- Closes a servo's gear room, steadies output and gear pins, ends the travel, and carries the servo in its chassis. 3,000 yearly.
- Datum: output axis at the underside; x toward the lead; mm.
- Case: 40.5×20.5, x −31.2 to 9.3; spigot 38.7×18.7, z 14.8 to 16; 0.8 seal cord. Its motor cap has hollows, radius 2.05, round the screws at x −28.9.
- 2 mm tapping screws from below at (−10.95±17.95, ±7.9), tips z 21.7.
- Bearing 6×10×2.5 from z 23.9, 207 N; 6×1 shaft seal above.
- Pins, tops z 27, and gear tops: 1.5 at (−16.41, −4.06), 24.5 (4.1 recess); 1.5 at (−15.02, 3.81), 25.0; 1.5 at (−8.50, 4.15), 23.1; 2 at (−9.50, −2.55), 23.4.
- Wheels on pins 2–4: 10.65 across, z 23.4–25; 10.05, 21.1–23.1; 10.85, 16.8–20.8.
- Stop pin: 1.5, radius 5.9, top z 18.9; ends at ±95 degrees from x, 220 N.
- Chassis holes 48×10, grommets for 4.3 holes. Damp, dust.

Four pins, a bearing and the case must all line up, also in damp air. PBT-GF30 does not swell as nylon does. Moulding alone will not hold such fits, so bearing seat, pin seats and two pilots are moulded with 0.2 mm of stock and milled in one holding.

The pilots are the screw bosses at the motor's end. They fit the cap's hollows with 0.02 mm of play and set the angle before the pins enter their chamfered seats. Bosses hang from the 1.2 mm roof to 0.15 mm above each gear and keep it on its pin. The third gear lies partly under a wheel, so its boss ends in a half ring that passes that wheel.

Two blocks with hollowed faces catch the stop pin. They run into the side walls, and an arch joins them, so that neither block takes the 220 N as a free post. The 2.5 mm mounting tabs have open 4.3 mm holes and a gusset each.

The model, in FreeCAD:

```python
"""Top cover. The moulding, with the bearing seat, four pin seats and two pilots cut to the same places as in the case."""

import math

import FreeCAD as App
import Part
from FreeCAD import Vector


class Gear:
    def __init__(self, module, teeth, shift, tip):
        self.module, self.teeth, self.shift, self.tip = module, teeth, shift, tip


class Wheel:
    def __init__(self, gear, z, face, bore, recess):
        self.gear, self.z, self.face, self.bore, self.recess = gear, z, face, bore, recess


class Pinion:
    def __init__(self, gear, z, steps, recess=(0, 0)):
        self.gear, self.z, self.steps, self.recess = gear, z, steps, recess


CASE_L, CASE_W, CASE_R = 40.5, 20.5, 2.0
LEAD_END = 9.3  # output axis to the end wall
CASE_X = LEAD_END - CASE_L / 2
SCREW_PITCH = (35.9, 15.8)
STEP_H = 1.2
POCKET_FLOOR = 12.4
DECK = 16.0
CAP_TOP = 20.3
SEAL_GAP = 0.62
LEAD_IN = 0.3
SKIRT_LEAD_IN = 0.2
MOTOR_X = -21.3
CAP_RELIEF = 2.05  # round the screw holes: these two hollows clock the top cover
PRESSURE_ANGLE = 20
MOTOR_PINION, WHEEL_1 = Gear(0.3, 10, 0.4, 3.8), Gear(0.3, 32, -0.2, 10.05)
PINION_1, WHEEL_2 = Gear(0.3, 18, 0.95, 6.5), Gear(0.3, 33, 0.35, 10.65)
PINION_2, WHEEL_3 = Gear(0.3, 11, 0.55, 4.2), Gear(0.3, 31, 0.3, 10.05)
PINION_3, WHEEL_4 = Gear(0.3, 10, 0.55, 3.85), Gear(0.3, 33, 0.7, 10.85)
PINION_4, OUTPUT_GEAR = Gear(0.4, 10, 0.55, 5.2), Gear(0.4, 38, 0.1, 15.95)
BEARING_TO_4, BEARING_TO_3, BEARING_TO_2 = 195, 81.5, 183  # direction of each pin from the axis that it drives


def involute(angle):
    return math.tan(angle) - angle


def centre_distance(pinion, wheel):
    """Of two gears with profile shift."""
    plain, teeth = math.radians(PRESSURE_ANGLE), pinion.teeth + wheel.teeth
    wanted, working = involute(plain) + 2 * math.tan(plain) * (pinion.shift + wheel.shift) / teeth, plain
    for _ in range(20):
        working -= (involute(working) - wanted) / math.tan(working) ** 2
    return pinion.module * teeth / 2 * math.cos(plain) / math.cos(working)


def polar(radius, degrees, start=(0, 0)):
    return start[0] + radius * math.cos(math.radians(degrees)), start[1] + radius * math.sin(math.radians(degrees))


def direction(start, end):
    return math.degrees(math.atan2(end[1] - start[1], end[0] - start[0]))


def apex(a, b, from_a, from_b):
    """The point at these distances from a and b, to the right of the line between them."""
    base = math.dist(a, b)
    return polar(from_a, direction(a, b) - math.degrees(math.acos((from_a**2 + base**2 - from_b**2) / (2 * from_a * base))), a)


OUTPUT_AT, MOTOR_AT = (0, 0), (MOTOR_X, 0)
PIN_AT = {4: polar(centre_distance(PINION_4, OUTPUT_GEAR), BEARING_TO_4)}
PIN_AT[3] = polar(centre_distance(PINION_3, WHEEL_4), BEARING_TO_3, PIN_AT[4])
PIN_AT[2] = polar(centre_distance(PINION_2, WHEEL_3), BEARING_TO_2, PIN_AT[3])
PIN_AT[1] = apex(MOTOR_AT, PIN_AT[2], centre_distance(MOTOR_PINION, WHEEL_1), centre_distance(PINION_1, WHEEL_2))
WHEELS = {
    1: Wheel(WHEEL_1, 21.1, 1.5, 5.5, None),
    2: Wheel(WHEEL_2, 23.4, 1.6, 3.5, (4.6, 8.4)),
    3: Wheel(WHEEL_3, 21.1, 2.0, 3.5, (4.4, 7.8)),
    4: Wheel(WHEEL_4, 16.8, 4.0, 4.5, (5.7, 8.8)),  # at stall 77 N: 205 MPa at the root and 940 MPa on the flank
}
BORE_EDGE = 0.1
PIN_D = {1: 1.5, 2: 1.5, 3: 1.5, 4: 2.0}
PIN_L, PIN_TOP = {1: 10, 2: 10, 3: 16, 4: 18}, 27.0
COVER_SEAT = 0.02
SPIGOT_PRESS, END_PLAY = 0.025, 0.05
PINIONS = {
    1: Pinion(PINION_1, CAP_TOP + END_PLAY, [(3.0, 0.75), (WHEELS[1].bore + SPIGOT_PRESS, WHEELS[1].face), (PINION_1.tip, 2.5)], (4.1, 0.6)),
    2: Pinion(PINION_2, CAP_TOP + END_PLAY, [(2.8, 0.55), (PINION_2.tip, 2.5), (WHEELS[2].bore + SPIGOT_PRESS, WHEELS[2].face)]),
    3: Pinion(PINION_3, DECK + END_PLAY, [(2.55, 0.7), (PINION_3.tip, 4.35), (WHEELS[3].bore + SPIGOT_PRESS, WHEELS[3].face)]),
    4: Pinion(PINION_4, POCKET_FLOOR + END_PLAY, [(3.3, 0.2), (PINION_4.tip, 4.15), (WHEELS[4].bore + SPIGOT_PRESS, WHEELS[4].face), (3.2, 2.6)]),
}
BEARING_OD = 10
BEARING_W = 2.5
UPPER_BEARING = 23.9
UPPER_SEAT = 9.97
SHOULDER_HOLE = 8.8
STOP_R = 5.9
TRAVEL, OVERTRAVEL = 90, 5  # the most that is commanded each way from neutral, and from there to the stops
BOSS_R = 1.9
WALL, SKIN, DRAFT, ROOT_R = 0.8, 1.2, 0.5, 0.3  # WALL: side walls; SKIN: roof
PILOT = 1.6
COVER_TOP, CASE_TOP, COVER_EDGE, TURRET_D = 28.0, 28.5, 1.0, 13
GLAND_D = 7.6
GLAND_H = 1.2
SHAFT_HOLE = 6.3
BOSS_WALL, THRUST_GAP, PIN_ROOM = 0.9, 0.15, 0.2
SEAT_STOCK, PILOT_PLAY, PILOT_CUTTER = 0.2, 0.02, 1.984  # the top cover's fits are moulded with stock and milled in one holding
STOP_GAP, STOP_BLEND, STOP_CORE, STOP_CORE_AT = 0.3, 2.9, 1.2, (-3.1, 8.4)  # a stop block's gap to wheel 3, its blends, and its cored hole
STOP_FOOT = 16.8  # a stop block's underside
CRADLE_R, CRADLE_DEPTH, CRADLE_H = 0.8, 0.25, 2.4  # the hollow in a stop block that the pin lands in
ARCH_BORE, ARCH_WALL, ARCH_Z = 10.3, 1.8, 21.8  # the arch that ties the stop blocks together: under 100 MPa at stall torque
MOUNT_PITCH, MOUNT_HOLE, MOUNT_GAP = (48, 10), 4.3, 2.6  # the standard servo mount
TAB_L, TAB_W, TAB_T, TAB_Z, GUSSET = 54, 18.4, 2.5, 18.0, (1.2, 2.5)
SCREWS_AT = [(CASE_X + i * SCREW_PITCH[0] / 2, j * SCREW_PITCH[1] / 2) for i in (-1, 1) for j in (-1, 1)]
MOUNTS_AT = [(CASE_X + i * MOUNT_PITCH[0] / 2, j * MOUNT_PITCH[1] / 2) for i in (-1, 1) for j in (-1, 1)]
TOP_STEP = DECK - STEP_H
TOP_RIM = TOP_STEP + SEAL_GAP
ROOF = COVER_TOP - SKIN
PILOT_R = CAP_RELIEF - PILOT_PLAY
UP = Vector(0, 0, 1)


def lines(points, z):
    return Part.makePolygon([Vector(x, y, z) for x, y in points]).Edges


def arc(points, z):
    return Part.Arc(*[Vector(x, y, z) for x, y in points]).toShape()


def upright(at, point, degrees=0):
    """A point (radius, height) of a half section round an upright axis."""
    return Vector(*polar(point[0], degrees, at), point[1])


def turned(points, at=OUTPUT_AT, start=0, sweep=360):
    """The solid of a half section, given as points (radius, height)."""
    section = Part.makePolygon([upright(at, point, start) for point in points + points[:1]])
    return Part.Face(section).revolve(Vector(*at, 0), UP, sweep)


def rounded_rectangle(length, width, radius, z):
    """Centred on the case."""
    x, y = length / 2 - radius, width / 2 - radius
    centres = [(CASE_X + x, y), (CASE_X - x, y), (CASE_X - x, -y), (CASE_X + x, -y)]
    corners = [[polar(radius, 90 * k + angle, centre) for angle in (0, 45, 90)] for k, centre in enumerate(centres)]
    edges = []
    for k in range(4):
        edges += lines([corners[k - 1][2], corners[k][0]], z) + [arc(corners[k], z)]
    return Part.Wire(edges)


def case_outline(inset, z):
    return rounded_rectangle(CASE_L - 2 * inset, CASE_W - 2 * inset, CASE_R - inset, z)


def pilot_way(at, offset=0.0):
    """Where the cutter's centre starts and ends, round the quarter of a screw boss that lies in the cap."""
    return [polar(PILOT_R + PILOT_CUTTER / 2 + offset, math.copysign(angle, -at[1]), at) for angle in (0, 45, 90)]


def pilot_slot(at):
    """What the cutter takes away on its way."""
    radius = PILOT_CUTTER / 2
    way, inner, outer = pilot_way(at), pilot_way(at, -radius), pilot_way(at, radius)
    start_tip = (way[0][0], way[0][1] + math.copysign(radius, at[1]))
    end_tip = (way[2][0] - radius, way[2][1])
    outline = Part.Wire([
        arc(outer, DECK),
        arc([outer[2], end_tip, inner[2]], DECK),
        arc(inner[::-1], DECK),
        arc([inner[0], start_tip, outer[0]], DECK),
    ])
    return Part.Face(outline).extrude(UP * (CAP_TOP + LEAD_IN - DECK))


def lead_in(at, z, diameter, size=LEAD_IN):
    """The chamfer at the mouth of a bore that is entered from below."""
    return Part.makeCone(diameter / 2 + size, diameter / 2 - size, 2 * size, Vector(*at, z))


def pinion_length(k):
    return sum(length for _, length in PINIONS[k].steps)


def thrust_face(k):
    return PINIONS[k].z + pinion_length(k) - PINIONS[k].recess[1] + THRUST_GAP


def draft_over(height):
    return height * math.tan(math.radians(DRAFT))


def post(at, diameter, low, high, cored=False):
    """A drafted round that is smallest at low (a boss), or at high (a cored hole)."""
    change = draft_over(high - low) * (-1 if cored else 1)
    return Part.makeCone(diameter / 2, diameter / 2 + change, high - low, Vector(*at, low))


def roof_boss(at, diameter, low):
    """A drafted boss that hangs from the top cover's roof on a fillet."""
    root = diameter / 2 + draft_over(ROOF - low)
    centre = (root + ROOT_R / math.tan(math.radians(45 + DRAFT / 2)), ROOF - ROOT_R)
    fillet = [polar(ROOT_R, angle, centre) for angle in (180 - DRAFT, 135 - DRAFT / 2, 90)]
    points = [fillet[2], (root + 2 * ROOT_R, ROOF), (0, ROOF + ROOT_R), (0, low), (diameter / 2, low), fillet[0]]
    edges = Part.makePolygon([upright(at, point) for point in points]).Edges
    edges.append(Part.Arc(*[upright(at, point) for point in fillet]).toShape())
    return Part.Face(Part.Wire(edges)).revolve(Vector(*at, 0), UP, 360)


def cover_seat(k):
    """The height at which a pin enters its seat in the top cover: that of pin 3 lies above wheel 2."""
    return thrust_face(2) + END_PLAY if k == 3 else thrust_face(k)


def end_stops():
    """Two cored blocks, each with a cradle for the stop pin. They blend into the side walls, and into an arch over the pin's track."""
    foot, outer, wall = STOP_FOOT, ARCH_BORE / 2 + ARCH_WALL, (CASE_W - WALL) / 2
    pin_x, pin_y = polar(STOP_R, TRAVEL + OVERTRAVEL)
    face, blend_y = pin_x - CRADLE_R + CRADLE_DEPTH, wall - ROOT_R - STOP_BLEND
    back = [polar(WHEEL_3.tip / 2 + STOP_GAP, angle, PIN_AT[3]) for angle in (60, 30, -3)]  # round wheel 3

    arch = turned(
        [(BEARING_OD / 2, foot + CRADLE_H), (outer, foot + CRADLE_H), (outer + draft_over(ROOF - foot), ROOF), (BEARING_OD / 2, ROOF)],
        OUTPUT_AT, -TRAVEL - 3 * OVERTRAVEL, 2 * (TRAVEL + 3 * OVERTRAVEL))
    track = Part.makeBox(CASE_W, 2 * CASE_W, CASE_W, Vector(face - BORE_EDGE, -CASE_W, ARCH_Z - CASE_W))
    corner = Vector(face - BORE_EDGE, 0, ARCH_Z)
    track = track.makeFillet(STOP_BLEND, [e for e in track.Edges if e.CenterOfMass.distanceToPoint(corner) < 0.01])
    arch = arch.cut(track)

    blend = [polar(STOP_BLEND, angle, (face + STOP_BLEND, blend_y)) for angle in (180, 135, 90)]
    outline = Part.Wire(
        lines([back[-1], (face, back[-1][1]), blend[0]], foot)
        + [arc(blend, foot)]
        + lines([blend[2], (face + STOP_BLEND, wall), (back[0][0] - SKIN, wall), back[0]], foot)
        + [arc(back, foot)])
    top = outline.makeOffset2D(draft_over(ROOF - foot), 2).translated(UP * (ROOF - foot))
    block = Part.makeLoft([outline, top.Wires[0]], True)
    stops = arch.fuse([block, block.mirror(Vector(0, 0, 0), Vector(0, 1, 0))]).removeSplitter()

    hollows = []
    for side in (-1, 1):
        hollows.append(post((pin_x, side * pin_y), 2 * CRADLE_R, foot, foot + CRADLE_H, cored=True))
        hollows.append(post((STOP_CORE_AT[0], side * STOP_CORE_AT[1]), STOP_CORE, foot, ROOF, cored=True))
    return stops.cut(hollows)


def top_cover_moulding():
    bearing_top, foot = UPPER_BEARING + BEARING_W, STOP_FOOT
    moulded_seat, funnel = UPPER_SEAT - 2 * SEAT_STOCK, ARCH_BORE / 2 - draft_over(UPPER_BEARING - foot)

    # shell
    cover = Part.makeLoft([
        case_outline(0, TOP_RIM),
        case_outline(0, TAB_Z),
        case_outline(draft_over(COVER_TOP - TAB_Z), COVER_TOP),
    ], True, True)
    cover = cover.makeFillet(COVER_EDGE, [e for e in cover.Edges if e.CenterOfMass.z > COVER_TOP - 0.01])
    turret = Part.makeCone(TURRET_D / 2, TURRET_D / 2 - COVER_EDGE, CASE_TOP - COVER_TOP, Vector(0, 0, COVER_TOP))

    # mounting tabs, with open holes and a gusset each
    tabs = Part.Face(rounded_rectangle(TAB_L, TAB_W, CASE_R, TAB_Z)).extrude(UP * TAB_T)
    for x, y in MOUNTS_AT:
        gap_x = x + math.copysign(MOUNT_HOLE / 2, x) - MOUNT_HOLE / 2
        tabs = tabs.cut([
            Part.makeCylinder(MOUNT_HOLE / 2, TAB_T, Vector(x, y, TAB_Z)),
            Part.makeBox(MOUNT_HOLE, MOUNT_GAP, TAB_T, Vector(gap_x, y - MOUNT_GAP / 2, TAB_Z)),
        ])
    low, high = TAB_L / 2 - SKIN, (CASE_L - WALL) / 2
    gusset_z = TAB_Z + TAB_T
    points = [(-low, gusset_z), (low, gusset_z), (high, gusset_z + GUSSET[1]), (-high, gusset_z + GUSSET[1]), (-low, gusset_z)]
    gusset = Part.Face(Part.makePolygon([Vector(CASE_X + x, -GUSSET[0] / 2, z) for x, z in points])).extrude(Vector(0, GUSSET[0], 0))
    cover = cover.fuse([turret, tabs, gusset]).removeSplitter()

    hollow = Part.makeLoft([
        case_outline(WALL - SKIRT_LEAD_IN, TOP_RIM),
        case_outline(WALL, TOP_RIM + SKIRT_LEAD_IN),
        case_outline(WALL, TAB_Z),
        case_outline(WALL + draft_over(ROOF - TAB_Z), ROOF),
    ], True, True)
    hollow = hollow.makeFillet(2 * ROOT_R, [e for e in hollow.Edges if e.CenterOfMass.z > ROOF - 0.01])
    cover = cover.cut(hollow)

    # screw bosses, which land on the deck; the two at the motor's end are the pilots that clock the cover on the cap
    radius, cone = PILOT_R + SEAT_STOCK, SEAT_STOCK + LEAD_IN
    inside = Part.Face(case_outline(WALL / 2, 0)).extrude(UP * ROOF)
    bosses = []
    for at in SCREWS_AT[:2]:
        pilot = turned([(0, DECK), (radius - cone, DECK), (radius, DECK + cone), (radius + draft_over(ROOF - DECK), ROOF), (0, ROOF)], at)
        bosses.append(pilot.common(inside))
    for at in SCREWS_AT[2:]:
        bosses.append(post(at, 2 * BOSS_R, DECK, ROOF))
    cover = cover.fuse(bosses).removeSplitter()
    cover = cover.cut([post(at, PILOT + draft_over(ROOF - DECK), DECK, ROOF - WALL / 2, cored=True) for at in SCREWS_AT])

    # the upper bearing's boss, with the stops that hang from it
    cover = cover.fuse(roof_boss(OUTPUT_AT, BEARING_OD + 2 * SKIN, UPPER_BEARING)).removeSplitter()
    cover = cover.cut(lead_in(OUTPUT_AT, UPPER_BEARING, UPPER_SEAT))
    cover = cover.fuse(end_stops()).removeSplitter()

    # the way in for the bearing, its seat and the seal's gland
    cover = cover.cut(turned([
        (0, foot), (ARCH_BORE / 2, foot), (funnel, UPPER_BEARING), (moulded_seat / 2, UPPER_BEARING + funnel - moulded_seat / 2),
        (moulded_seat / 2, bearing_top), (0, bearing_top),
    ]))
    z = bearing_top
    for diameter, length in [(SHOULDER_HOLE, THRUST_GAP), (GLAND_D, GLAND_H), (SHAFT_HOLE, CASE_TOP - bearing_top)]:
        cover = cover.cut(Part.makeCylinder(diameter / 2, length, Vector(0, 0, z)))
        z += length

    # pin bosses; under that of pin 3 a half ring passes wheel 2 and keeps gear 3 down
    for k, at in PIN_AT.items():
        cover = cover.fuse(roof_boss(at, PIN_D[4 if k == 3 else k] + 2 * BOSS_WALL, thrust_face(k))).removeSplitter()
    x, y = PIN_AT[3]
    z = cover_seat(3) - 2 * CASE_R
    cover = cover.cut(Part.makeBox(CASE_R, 3 * CASE_R, 2 * CASE_R, Vector(x - CASE_R, y - 1.5 * CASE_R, z)))
    cover = cover.cut(Part.makeCylinder((PIN_D[3] + COVER_SEAT) / 2 + LEAD_IN, 2 * CASE_R, Vector(x, y, z)))
    for k, at in PIN_AT.items():
        cover = cover.cut(post(at, PIN_D[k] - 2 * SEAT_STOCK, cover_seat(k), PIN_TOP + PIN_ROOM, cored=True))
        cover = cover.cut(lead_in(at, cover_seat(k), PIN_D[k] + COVER_SEAT))
    return cover


cover = top_cover_moulding()
cover = cover.cut(Part.makeCylinder(UPPER_SEAT / 2, BEARING_W, Vector(0, 0, UPPER_BEARING)))
for k, at in PIN_AT.items():
    cover = cover.cut(Part.makeCylinder((PIN_D[k] + COVER_SEAT) / 2, PIN_L[k], Vector(*at, PIN_TOP + PIN_ROOM - PIN_L[k])))
for at in SCREWS_AT[:2]:
    cover = cover.cut(pilot_slot(at))

result = cover.removeSplitter()
Part.show(result)
```
